Please draw the audience-side half of a thigh for a figure fixed in a lunge. It hides a welded leg and carries nothing but itself.

Origin: the knee, on the axis of the 50 mm square steel tube; x backward, z up, audience toward −y. The tube leans 29° toward +x. Near the knee, tube and weld fill x −27 to 34, y ±27 up to z 10. A 3.4 hole in the tube's −y face, at (151, −25, 272), may be used to set the height.

The shin's shell ends 0.8 below z 0 and is 117 × 116 there. The pelvis starts on a plane through (170, 0, 268), whose normal leans 26° from vertical toward +x. Its level sections are x 40 to 219 at z 228 and x 82 to 256 at z 298, both y ±78. The other half meets yours at y = 1.

A dark cap, 36 wide, 24 high, round on top and flat below, sits 6.5 deep in the skin at x 10, z 15. Indoors, white, six a year.

The shell only has to look like a thigh and stay put, so it is sintered in PA12 with a 2.5 mm wall, filled and painted. No mould pays at six a year.

The outside is one smooth loft from a 112 × 110 mm oval at the knee to the pelvis's own sections. The top is cut 0.8 mm short of the pelvis, which leaves an even open seam instead of a joint to be filled.

Ribs 8 mm thick close both ends and are bonded to the tube. The upper rib fits it with 0.1 mm of glue gap at the sides and 0.4 mm along the lean. The lower rib's hole is opened to about 61 × 54 mm for the knee's weld, and paste fills the rest. A 3 mm peg on the upper rib enters the tube's hole and sets the height while the adhesive cures.

Along y = 1, lands 5 mm wide carry a tongue for the other half. The cap's pocket has 0.2 mm of play and its own wall behind it.

The model, in build123d:

```python
"""Lead thigh front. Drawn where it stands in the figure: the brief's origin, the knee, lies at (-292, 0, 772) here; the axes point the same way."""

import math
from bisect import bisect
from collections import namedtuple
from functools import cache
from itertools import accumulate
from build123d import *

X, Y, Z = Vector(1, 0, 0), Vector(0, 1, 0), Vector(0, 0, 1)
UP = (Align.CENTER, Align.CENTER, Align.MIN)
FRONT = -1
LEAD = 0
GLUE_GAP = 0.1
SHELL_PLAY = 0.4
LEG_TUBE = 50
LEG_WALL = 3
SOLE_Z = 312
SOLE_T = 10
HIP_Z = 1200
FRONT_ANKLE, FRONT_KNEE, FRONT_HIP = Vector(-292, 0, SOLE_Z + SOLE_T), Vector(-292, 0, 772), Vector(-55, 0, HIP_Z)
REAR_ANKLE, REAR_HIP = Vector(472, 0, SOLE_Z + SOLE_T), Vector(50, 0, HIP_Z)
WALL = 2.5
SEAM_Y = 1
LEG_RIBS, LEG_SEAM = (8, 4), 0.8  # lead and rear; each leg shell is bonded to the frame by a rib at both ends, with an open seam to the next
LAND_W, LAND_H, TONGUE, TONGUE_H, TONGUE_PLAY = 5, 5, (1.5, 3.5), 3, 0.2  # bonded halves meet on a land inside the wall, with tongue and groove
LEG_PEG_D = 3
ANKLE_Z = 352
FRONT_SHIN = [(352, -334, -255, -39, 39), (444, -340, -252, -44, 44), (525, -344, -243, -51, 51), (605, -348, -230, -59, 59), (700, -350, -225, -62, 62), (772, -344, -227, -58, 58)]
FRONT_THIGH = [(772, -341, -229, -55, 55), (810, -334, -208, -58, 58), (860, -321, -166, -65, 65), (930, -294, -116, -73, 73), (1000, -252, -73, -78, 78),
               (1070, -210, -36, -78, 78), (1125, -172, -28, -62, 62), (1165, -130, -36, -40, 40)]
REAR_SHIN = [(352, 418, 505, -39, 39), (440, 365, 480, -52, 52), (530, 314, 447, -60, 60), (620, 263, 404, -62, 62), (680, 229, 368, -60, 60), (745, 196, 325, -57, 57)]
REAR_THIGH = [(660, 240, 346, -48, 48), (735, 186, 314, -56, 56), (800, 130, 292, -68, 68), (900, 62, 250, -80, 80), (1000, 8, 197, -85, 85),
              (1070, -12, 168, -82, 82), (1125, -10, 138, -64, 64), (1165, 6, 98, -40, 40)]
REAR_KNEE, REAR_KNEE_SLOPE = Vector(284, 0, 702), 26
FRONT_GROIN, REAR_GROIN, GROIN_SLOPE = Vector(-122, 0, 1040), Vector(92, 0, 1032), 26
PIVOT_W = 36
PIVOT_H = 24
PIVOT_SINK = 6.5


def frame(origin, z, x):
    return Location(Plane(origin, x_dir=x, z_dir=z))


def facing(origin, z):
    """A place on a face whose outward direction is z."""
    return frame(origin, z, Y if abs(Vector(z).X) > 0.9 else X - Vector(z) * Vector(z).X)


def swung(vector, about, degrees):
    return vector.rotate(Axis((0, 0, 0), about), degrees)


def rod(d, z0, z1, mode=Mode.ADD, at=(0, 0)):
    with Locations((*at, min(z0, z1))):
        Cylinder(d / 2, abs(z1 - z0), align=UP, mode=mode)


def block(x, y, z, mode=Mode.ADD):
    with Locations((min(x), min(y), min(z))):
        Box(*(abs(b - a) for a, b in (x, y, z)), align=Align.MIN, mode=mode)


def section_through(x, y0, y1, z0, z1, n, mid, hollow=0):
    """The outline across X at x: y0 to y1 wide at height mid, z0 to z1 high. n: 2 an ellipse, 3 full. hollow: the share by which the middle of the z0 side sinks in."""
    y, half, edges = (y0 + y1) / 2, (y1 - y0) / 2, []
    turns = [k * math.pi / 400 for k in range(401)]
    rise = [abs(math.sin(t)) ** (2 / n) if 0 < k < 400 else 0 for k, t in enumerate(turns)]
    for high in (z1 - mid, z0 - mid):
        fine = [Vector(x, y + half * math.copysign(abs(math.cos(t)) ** (2 / n), math.cos(t)), mid + high * r) for t, r in zip(turns, rise)]
        run = [0, *accumulate((b - a).length for a, b in zip(fine, fine[1:]))]
        spots = [(bisect(run, s := run[-1] * k / 12) - 1, s) for k in range(1, 12)]
        points = [fine[0], *(fine[i] + (fine[i + 1] - fine[i]) * ((s - run[i]) / (run[i + 1] - run[i])) for i, s in spots), fine[-1]]
        points[6] -= Z * min(high, 0) * hollow
        ways = [Vector(0, 0, way * high).normalized() * (run[-1] / 12) for way in (1, -1)]
        edges.append(Edge.make_spline(points, ways, parameters=list(range(13)), scale=False))
    return Wire(edges)


def rounded(row, depth, how, flare=0):
    """Rows that close an end over depth: a "dome", or a "ridge" that keeps its width or flares."""
    x, y0, y1, z0, z1, n, mid = row
    y, out = (y0 + y1) / 2, []
    for f in (0.12, 0.2, 0.3, 0.4, 0.5, 0.6, 0.7, 0.8, 0.87, 0.93, 0.97, 0.99, 1):
        fy, gone = f if how == "dome" else 1, math.sqrt(1 - f * f)
        out.append((x + depth * (1 - gone), y + (y0 - y) * fy - flare * gone ** 2, y + (y1 - y) * fy + flare * gone ** 2, mid + (z0 - mid) * f, mid + (z1 - mid) * f, n, mid))
    return out


def even(rows):
    """Rows at even steps, on curves that pass through the given ones and never overshoot them."""
    steps = [math.hypot(b[0] - a[0], max(abs(v - u) for u, v in zip(a[1:5], b[1:5]))) for a, b in zip(rows, rows[1:])]
    rates = [[(v - u) / h for u, v in zip(a, b)] for a, b, h in zip(rows, rows[1:], steps)]
    slopes = [rates[0], *([2 * p * q / (p + q) if p * q > 0 else 0 for p, q in zip(a, b)] for a, b in zip(rates, rates[1:])), rates[-1]]
    out, count = [], min(max(round(sum(steps) / 20), 14), 30)
    for i in range(count):
        s, k = i * sum(steps) / (count - 1), 0
        while k < len(steps) - 1 and s > steps[k]:
            s, k = s - steps[k], k + 1
        t, h = s / steps[k], steps[k]
        out.append([(1 + 2 * t) * (1 - t) ** 2 * a + t * (1 - t) ** 2 * h * p + t * t * (3 - 2 * t) * b + t * t * (t - 1) * h * q for a, b, p, q in zip(rows[k], rows[k + 1], slopes[k], slopes[k + 1])])
    return out


def lofted(rows, wall=0, start=None, end=None, at=Plane.ZX, hollow=0):
    """A smooth solid through the rows; with wall, the room inside it. start and end close an end as rounded() does; the room runs past a square one."""
    rows = [(*r[:5], r[5] if len(r) > 5 else 2, r[6] if len(r) > 6 else (r[3] + r[4]) / 2) for r in rows]
    near = [(rows[max(k - 1, 0)], rows[min(k + 1, len(rows) - 1)]) for k in range(len(rows))]
    rows = [(r[0], *(r[i] + wall * math.hypot(1, (b[i] - a[i]) / (b[0] - a[0])) * (1 if i % 2 else -1) for i in range(1, 5)), *r[5:]) for r, (a, b) in zip(rows, near)]
    for way, how in ((1, start), (-1, end)):
        first, rest = (rows[0], rows[1:]) if way > 0 else (rows[-1], rows[-2::-1])
        first = (first[0] + way * (wall if how else -bool(wall)), *first[1:])
        rows = ((rounded(first, way * (how[0] - wall), *how[1:]) if how else [first]) + rest)[::way]
    return Solid.make_loft([at * section_through(*r, hollow) for r in even(rows)])


def limb(rows, wall=0):
    """An upright limb whose lofting seams run down its front and back, clear of the joint between its halves."""
    return lofted([(z, y0, y1, -x1, -x0) for z, x0, x1, y0, y1 in rows], wall, at=Plane.ZY)


def seam_lines(room, at=SEAM_Y):
    """Where the long walls of a room cross its seam: each edge, and the side of it that the room lies on."""
    faces = room.intersect(Face.make_rect(5000, 5000, Plane.XZ.offset(-at))).faces()
    walls = [(face, edge) for face in faces for edge in face.edges() if edge.geom_type == GeomType.BSPLINE and edge.length > 50]
    return [(edge, 1 if face.is_inside(edge @ 0.5 + (edge % 0.5).cross(Y)) else -1) for face, edge in walls]


def along_seam(lines, across, y, short):
    """Strips that follow a seam and end short of its corners; across is measured from the wall inward, y from the seam."""
    strips = []
    for edge, inward in lines:
        spots = [(short + (edge.length - 2 * short) * k / 16) / edge.length for k in range(17)]
        a, b = (Edge.make_spline([edge @ t + (edge % t).cross(Y) * inward * by + Y * y[0] for t in spots]) for by in across)
        strips.append(Solid.extrude(Face(Wire([a, Edge.make_line(a @ 1, b @ 1), b, Edge.make_line(b @ 0, a @ 0)])), Y * (y[1] - y[0])))
    return strips


def with_lands(room, at=SEAM_Y, short=6):
    """The room less the lands along its seam, and the seam's lines."""
    lines = seam_lines(room, at)
    return room.cut(*along_seam(lines, (-2 * LAND_W, LAND_W), (-LAND_H, LAND_H), short)), lines


def half(shell, side, at=SEAM_Y, lying=Location(), seam=()):
    """The front or back half of a shell, turned as it lies in the printer. Along the seam's lines the front has a tongue and the back a groove."""
    with BuildPart() as piece:
        add(shell)
        block((-1000, 1000), (at, at + side * 500), (-1000, 2500), Mode.INTERSECT)
        if seam and side == FRONT:
            add(along_seam(seam, TONGUE, (-1, TONGUE_H), 13))
        elif seam:
            add(along_seam(seam, (TONGUE[0] - TONGUE_PLAY, TONGUE[1] + TONGUE_PLAY), (-1, TONGUE_H + SHELL_PLAY), 13 - TONGUE_PLAY), mode=Mode.SUBTRACT)
    with BuildPart() as laid:
        add(piece.part.moved(lying))
    return laid.part


Leg = namedtuple("Leg", "shin thigh knee groin shin_tube thigh_tube knee_caps ankle_caps lying")


def on_limb(rows, z, angle, sink=PIVOT_SINK):
    """The seat of a pivot cap on a limb, at a height and an angle from +x."""
    def point(z):
        k = min(max(bisect([r[0] for r in rows], z), 1), len(rows) - 1)
        _, x0, x1, y0, y1 = (a + (b - a) * (z - rows[k - 1][0]) / (rows[k][0] - rows[k - 1][0]) for a, b in zip(rows[k - 1], rows[k]))
        return Vector((x0 + x1) / 2 + (x1 - x0) / 2 * math.cos(math.radians(angle)), (y1 - y0) / 2 * math.sin(math.radians(angle)), z)
    across = swung(Y, Z, angle)
    out = across.cross(point(z + 10) - point(z - 10)).normalized()
    return frame(point(z) - out * sink, out, across)


def sloping(origin, degrees):
    return Plane(origin, z_dir=swung(Z, Y, degrees), x_dir=Y)


FRONT_LEG = Leg(FRONT_SHIN, FRONT_THIGH, sloping(FRONT_KNEE, 0), sloping(FRONT_GROIN, GROIN_SLOPE), (FRONT_ANKLE, FRONT_KNEE), (FRONT_KNEE, FRONT_HIP),
                [on_limb(FRONT_THIGH, 787, a) for a in (-92, 92)], [on_limb(FRONT_SHIN, 376, a) for a in (4, 184)], Rot(0, 0, 45) * Rot(0, 50, 0))
REAR_LEG = Leg(REAR_SHIN, REAR_THIGH, sloping(REAR_KNEE, -REAR_KNEE_SLOPE), sloping(REAR_GROIN, -GROIN_SLOPE), (REAR_ANKLE, REAR_HIP), (REAR_ANKLE, REAR_HIP),
               [on_limb(REAR_THIGH, 736, -24, 3.6), on_limb(REAR_THIGH, 692, 156)], [on_limb(REAR_SHIN, 368, a) for a in (-94, 94)], Rot(0, 0, 45) * Rot(0, -24, 0))


def pivot_outline(more=0):
    with BuildSketch() as outline:
        with Locations((0, PIVOT_H / 2 - PIVOT_W / 2)):
            Circle(PIVOT_W / 2 + more)
        Rectangle(2 * PIVOT_W, PIVOT_H + 2 * more, mode=Mode.INTERSECT)
    return outline.sketch.face()


def pivot_bosses(seats):
    for seat in seats:
        extrude(seat * Pos(0, 0, -2) * pivot_outline(2), 20, mode=Mode.SUBTRACT)


def pivot_pockets(seats):
    for seat in seats:
        extrude(seat * pivot_outline(0.2), 20, mode=Mode.SUBTRACT)


def tube_way(ends, *ribs):
    """Cuts the way of a leg tube through the ribs at these planes, with a gap for the paste."""
    line = Axis(ends[0], ends[1] - ends[0])
    with BuildSketch(*[Plane(frame(line.intersect(rib), line.direction, Y)) for rib in ribs]) as way:
        RectangleRounded(LEG_TUBE + 2 * GLUE_GAP, LEG_TUBE + 2 * SHELL_PLAY, 2 * LEG_WALL + GLUE_GAP)
    extrude(way.sketch, 24, both=True, mode=Mode.SUBTRACT)


def leg_pegs(which):
    """Where the pegs of the shin's lower rib and of the thigh's upper rib enter the front of their tubes."""
    leg, rib = (FRONT_LEG, REAR_LEG)[which], LEG_RIBS[which]
    ribs = ((leg.shin_tube, Plane.XY.offset(ANKLE_Z + rib / 2)), (leg.thigh_tube, leg.groin.offset(-rib / 2 - LEG_SEAM)))
    return [facing(Axis(start, end - start).intersect(plane) - Y * LEG_TUBE / 2, -Y) for (start, end), plane in ribs]


def leg_peg(place):
    with Locations(place):
        rod(LEG_PEG_D, 0.5 - LEG_WALL, 2)


@cache
def thigh_shell(which):
    leg = (FRONT_LEG, REAR_LEG)[which]
    with BuildPart() as room:
        add(limb(leg.thigh, WALL))
        split(bisect_by=leg.groin.offset(-LEG_RIBS[which] - LEG_SEAM), keep=Keep.BOTTOM)
        split(bisect_by=leg.knee.offset(LEG_RIBS[which]))
        pivot_bosses(leg.knee_caps)
    hollow, seam = with_lands(room.part)
    with BuildPart() as shell:
        add(limb(leg.thigh))
        split(bisect_by=leg.groin.offset(-LEG_SEAM), keep=Keep.BOTTOM)
        if which:
            split(bisect_by=leg.knee)
        add(hollow, mode=Mode.SUBTRACT)
        pivot_pockets(leg.knee_caps)
        tube_way(leg.thigh_tube, leg.knee, leg.groin)
        leg_peg(leg_pegs(which)[1])
        if not which:
            block((FRONT_KNEE.X - 27, FRONT_KNEE.X + 32), (-27, 27), (FRONT_KNEE.Z - 1, FRONT_KNEE.Z + 10), Mode.SUBTRACT)
    return shell.part, seam


which = LEAD
side = FRONT

shell, seam = thigh_shell(which)

result = half(shell, side, lying=REAR_LEG.lying if which else Location(), seam=seam)
```
